A toy Mars rover needs a left leg frame that looks like a rocker-bogie suspension but may be rigid. In mm, x is outward from the middle plane, y rearward from the drive axle, z up from the floor.

1. Three wheels, 28.5 across and 12 wide, are centred on x 34.2. The idlers are at y -44.4 and 46.6, z 14.85; the driven wheel is at y 0, z 14.25.
2. Idlers turn on the frame. Their 3.2 bore runs from x 37.0 in to a shoulder at x 31.8, with a 4.4 counterbore behind it. They go on by thumb.
3. The driven wheel has its own axle, on which it is only pushed; the frame must keep it from working off. The frame may steady it, without rubbing, in a hub recess 3.6 across, from x 36.7 to 35.0. Round the hubs the wheels are hollow down to x 36.4, within a radius of 8.5.
4. The frame plugs into a socket, 5.9 (y) x 3.4 (z), at y -3.4, z 34.2. Its mouth is at x 33 and a catching face at x 22.6.
5. 6 N upward at any wheel.
6. 100,000 a year, in sun.

One ABS moulding replaces rockers, bogies and wheel pins. The two pivots on it are only raised discs.

The beam passes above the wheels. The legs step outward to x 41.4, 1.2 mm clear of the wheels, then dip into each wheel's hollow to reach the hub. Members are 3.3 mm wide and about 4 mm deep, channelled from inside to keep the walls even.

A rear wheel loads the beam most: 6 x 45.9 = 275 N·mm, about 35 MPa. That is just under ABS's yield, so it has to be tested, also on a warm frame. The key, 5.8 x 3.3 mm, is solid for 3.6 mm at its root and takes 300 N·mm at 20 MPa in shear, which is about as close to yield. Beyond that it splits into two barbed prongs.

Each idler pin is 3.0 mm thick with a 1.1 mm slit. Its oval head, 3.9 mm long, closes to pass the bore and opens behind the shoulder. The middle leg ends in a 2.4 mm stub, which leaves 0.6 mm all round and bears only when the rover is pressed down. The boss that carries the stub stands 0.5 mm outside the hub and keeps the wheel on its axle.

The barbs on pins and key need slides in the mould.

CAD program (build123d, mm):

```python
"""Side frame left."""

import functools
import math
from build123d import *

DRAFT = 0.7
LEAD_IN, FLOAT = 0.3, 0.15  # chamfers that guide a piece in; play to each side of what turns or slides, round a peg, and under a catch
BARB = 0.35  # how far a barb catches
WHEEL_D = 28.5
WHEEL_R = WHEEL_D / 2
WHEEL_X = 34.2
AXLE_Z = WHEEL_R
IDLER_Z = AXLE_Z + 0.6  # the rover rests on its driven and rear wheels, and the driven ones still carry with either end on a 1 mm edge
FRONT_Y, REAR_Y = -44.4, 46.6
HUB_OUT = 2.8
HUB_SHOULDER = -2.4
PIN_D, PIN_BORE, PIN_SLIT = 3.0, 3.2, 1.1  # the prongs are 6 long from the slit's round end, and bend 1.6% as the wheel goes on
STEADY_D = 2.4
STEADY_L = 1.8
FLANGE_X = 22.6
ARM_Y, ARM_Z, ARM_W, ARM_H, ARM_END, BLOCK_OUT = -3.4, 34.2, 8.2, 5.6, 33, 40
SPUR_W, SPUR_H, SPUR_IN = 2.2, 1.4, 37  # under the block's front edge
KEY_W = 5.8
KEY_H = 3.3
KEY_SOLID = 3.6
KEY_PRONG = 1.1
KEY_CATCH = FLANGE_X - FLOAT
KEY_TIP = KEY_CATCH - 1.8
LEG_T, LEG_GROOVE, LEG_R = 3.3, 1.2, 0.5
ROCKER, BEAM_END, BOGIE, KNEE = (-28.3, 33.8), (14.3, 33.8), (23.3, 26), (35, 25.4)  # (y, z) where the members meet; the frame is rigid
HUB_BOSS_D, HUB_BOSS_IN, HUB_BOSS_OUT = 4.8, WHEEL_X + HUB_OUT + 0.2, 42.7
PIVOT_D, PIVOT_IN, ROCKER_OUT, BOGIE_OUT, RING_D, DIMPLE_D = 7.8, 35.6, 43.2, 42.3, 4.6, 2.4
LEG_IN = [(0, 38), (6, 38), (9.5, 41.4), (15.3, 41.4), (18, 36.6), (25, 36.6)]
LEG_OUT = [(0, 41.8), (4.8, 41.8), (8.8, 45.4), (17.2, 45.4), (19.8, 40.8), (25, 40.8)]
MEMBERS = [
    ((FRONT_Y, IDLER_Z), ROCKER, LEG_IN, LEG_OUT),
    ((0, AXLE_Z), BOGIE, LEG_IN, LEG_OUT),
    (ROCKER, BEAM_END, [(0, 37.2), (8.8, 37.2), (14, 34), (43.2, 34)], [(0, 41.6), (10, 41.6), (15.4, 38.4), (43.2, 38.4)]),
    (BEAM_END, BOGIE, [(-0.6, 34), (1, 34), (7, 36.6), (12, 36.6)], [(-0.6, 38.4), (1, 38.4), (7, 40.8), (12, 40.8)]),
    (BOGIE, KNEE, [(0, 36.6), (5.4, 36.6), (8.6, 41.4), (12.3, 41.4)], [(0, 40.8), (4.2, 40.8), (7, 45.4), (12.3, 45.4)]),
    ((REAR_Y, IDLER_Z), KNEE, LEG_IN[:3] + [(16.7, 41.4)], LEG_OUT[:3] + [(16.7, 45.4)]),
]
TOP, SIDE, FRONT = Plane.XY, Plane.YZ, Plane.XZ  # sketches in (x, y), (y, z), (x, z); distances along +z, +x, -y
CUT, KEEP = Mode.SUBTRACT, Mode.INTERSECT


def outline(points, r=0.0):
    with BuildSketch() as sketch:
        area = sum(a[0] * b[1] - a[1] * b[0] for a, b in zip(points, [*points[1:], points[0]]))
        Polygon(*(points if area > 0 else points[::-1]), align=None)
        if r:
            fillet(sketch.vertices(), r)
    return sketch.sketch


def rect(u0, u1, v0, v1, r=0.0):
    return outline([(u0, v0), (u1, v0), (u1, v1), (u0, v1)], r)


def centred(u, v, width, height, r=0.0):
    return rect(u - width / 2, u + width / 2, v - height / 2, v + height / 2, r)


def disc(u, v, d):
    with BuildSketch() as sketch:
        with Locations((u, v)):
            Circle(d / 2)
    return sketch.sketch


def oval(u, v, length, width):
    with BuildSketch() as sketch:
        with Locations((u, v)):
            SlotOverall(length, width)
    return sketch.sketch


def both_sides(half):
    return [*half, *((-u, v) for u, v in half[::-1])]


def prism(sketch, plane, start, end, taper=0.0):
    """The sketch extruded from start to end; it narrows toward end by taper degrees."""
    base = plane.offset(start)
    with BuildPart(mode=Mode.PRIVATE) as body:
        extrude(base * sketch, amount=end - start, dir=plane.z_dir)
        if taper:
            walls = [face for face in body.faces() if abs(face.normal_at().dot(plane.z_dir)) < 0.5]
            draft(walls, base, taper if end > start else -taper)
    return body.part


def pad(sketch, plane, start, end, taper=0.0, mode=Mode.ADD):
    add(prism(sketch, plane, start, end, taper), mode=mode)


def pocket(sketch, plane, start, end, taper=0.0):
    pad(sketch, plane, start, end, taper, CUT)


def peg(u, v, d, plane, start, end, lead=LEAD_IN):
    """A round peg with a lead-in at its tip."""
    step = math.copysign(lead, end - start)
    pad(disc(u, v, d), plane, start, end - step)
    pad(disc(u, v, d), plane, end - step, end, 30)


def member_plane(a, b):
    """The plane of a frame member's side view: u along it from a, v along +x."""
    return Plane((0, *a), x_dir=(0, b[0] - a[0], b[1] - a[1]), z_dir=Vector(0, b[0] - a[0], b[1] - a[1]).cross(Vector(1, 0, 0)))


def member(a, b, inner, outer, width, ends=0.0, r=0.0):
    """A bar that steps in and out between its inner and outer face, drafted toward the outside."""
    plane = member_plane(a, b)
    flat = Plane((0, *a), x_dir=plane.x_dir, z_dir=(1, 0, 0))
    with BuildPart(mode=Mode.PRIVATE) as bar:
        pad(outline(inner + outer[::-1]), plane, -width, width)
        pad(rect(inner[0][0] + ends, inner[-1][0] - ends, -width / 2 - 0.08, width / 2 + 0.08), flat, ARM_END, ARM_END + 14, DRAFT, KEEP)
        if r:  # along both edges of the outer face
            ridges = [edge for face in bar.faces() if face.normal_at().X > 0.3 for edge in face.edges()]
            fillet([edge for edge in ridges if abs(edge.tangent_at().dot(plane.z_dir)) < 0.5], r)
    return bar.part


def pin_slit(y):
    """The upright slit of an idler's pin; its round end lies in the boss."""
    run = HUB_BOSS_IN - WHEEL_X - HUB_SHOULDER + 2
    half = PIN_SLIT / 2 + run * math.tan(math.radians(DRAFT))
    plan = disc(HUB_BOSS_IN, y, PIN_SLIT) + outline([(x, y + v) for v, x in both_sides([(PIN_SLIT / 2, HUB_BOSS_IN), (half, HUB_BOSS_IN - run)])])
    return prism(plan, TOP, IDLER_Z - HUB_BOSS_D / 2 - 0.1, IDLER_Z + HUB_BOSS_D / 2 + 0.1)


@functools.cache
def make_side_frame_left():
    shoulder = WHEEL_X + HUB_SHOULDER - FLOAT
    with BuildPart() as frame:
        for a, b, inner, outer in MEMBERS:
            add(member(a, b, inner, outer, LEG_T, r=LEG_R))
        for a, b, inner, outer in MEMBERS:  # channelled from the inside
            add(member(a, b, [(s, x - 1) for s, x in inner], [(s, x + 2.2) for s, x in inner], LEG_GROOVE, 3), mode=CUT)
        # mock rocker and bogie pivots
        for at, out in ((ROCKER, ROCKER_OUT), (BOGIE, BOGIE_OUT)):
            with BuildPart() as pivot:
                pad(disc(*at, PIVOT_D), SIDE, PIVOT_IN, out, DRAFT)
                fillet(pivot.edges().group_by(Axis.X)[-1], 0.5)
            pad(disc(*at, RING_D), SIDE, out, out + 1, 5)
            pocket(disc(*at, DIMPLE_D), SIDE, out + 1, out - 0.4, 5)
            pocket(disc(*at, PIVOT_D - 2.6), SIDE, PIVOT_IN, out - 1.8, 1)
        # block, and the key that snaps through the socket
        with BuildPart() as block:
            pad(centred(ARM_Y, ARM_Z, ARM_W, ARM_H, LEG_R), SIDE, ARM_END, BLOCK_OUT, DRAFT)
            fillet(block.edges().group_by(Axis.X)[-1], 0.4)
        pad(rect(ARM_Y - ARM_W / 2, ARM_Y - ARM_W / 2 + SPUR_W, ARM_Z - ARM_H / 2 - SPUR_H, ARM_Z, 0.4), SIDE, SPUR_IN, BLOCK_OUT - 0.4)
        half, barb, root = KEY_W / 2, KEY_W / 2 + FLOAT + BARB, ARM_END - KEY_SOLID
        inner, high = half - KEY_PRONG, KEY_H / 2
        prong = [(half, ARM_END), (half, KEY_CATCH), (barb, KEY_CATCH), (barb, KEY_CATCH - 0.3), (half - LEAD_IN, KEY_TIP), (inner, KEY_TIP), (inner, root - 0.6), (inner - 0.6, root)]
        with BuildPart():  # its tip tapers both ways
            pad(outline([(x, ARM_Y + v) for v, x in both_sides(prong)]), TOP, ARM_Z - high, ARM_Z + high)
            pad(outline([(x, ARM_Z + v) for v, x in both_sides([(high, ARM_END), (high, KEY_TIP + 1.3), (high - 2 * LEAD_IN, KEY_TIP)])]), FRONT, -ARM_Y - ARM_W, -ARM_Y + ARM_W, mode=KEEP)
        # hub bosses: split snap pins with oval heads for the idlers, a steady for the driven wheel
        for at in ((FRONT_Y, IDLER_Z), (0, AXLE_Z), (REAR_Y, IDLER_Z)):
            with BuildPart() as boss:
                pad(disc(*at, HUB_BOSS_D), SIDE, HUB_BOSS_IN, HUB_BOSS_OUT, DRAFT)
                fillet(boss.edges().group_by(Axis.X)[-1], 0.4)
            pocket(disc(*at, DIMPLE_D), SIDE, HUB_BOSS_OUT, HUB_BOSS_IN + 1.8, 2)
            if at[0]:
                pad(disc(*at, PIN_D), SIDE, HUB_BOSS_IN, shoulder)
                pad(oval(*at, PIN_BORE + 2 * BARB, PIN_D), SIDE, shoulder, shoulder - 0.3)
                pad(oval(*at, PIN_BORE + 2 * BARB, PIN_D), SIDE, shoulder - 0.3, shoulder - 1.5, 25)
                add(pin_slit(at[0]), mode=CUT)
            else:
                peg(*at, STEADY_D, SIDE, HUB_BOSS_IN, HUB_BOSS_IN - STEADY_L)
    return frame.part


result = make_side_frame_left()
```
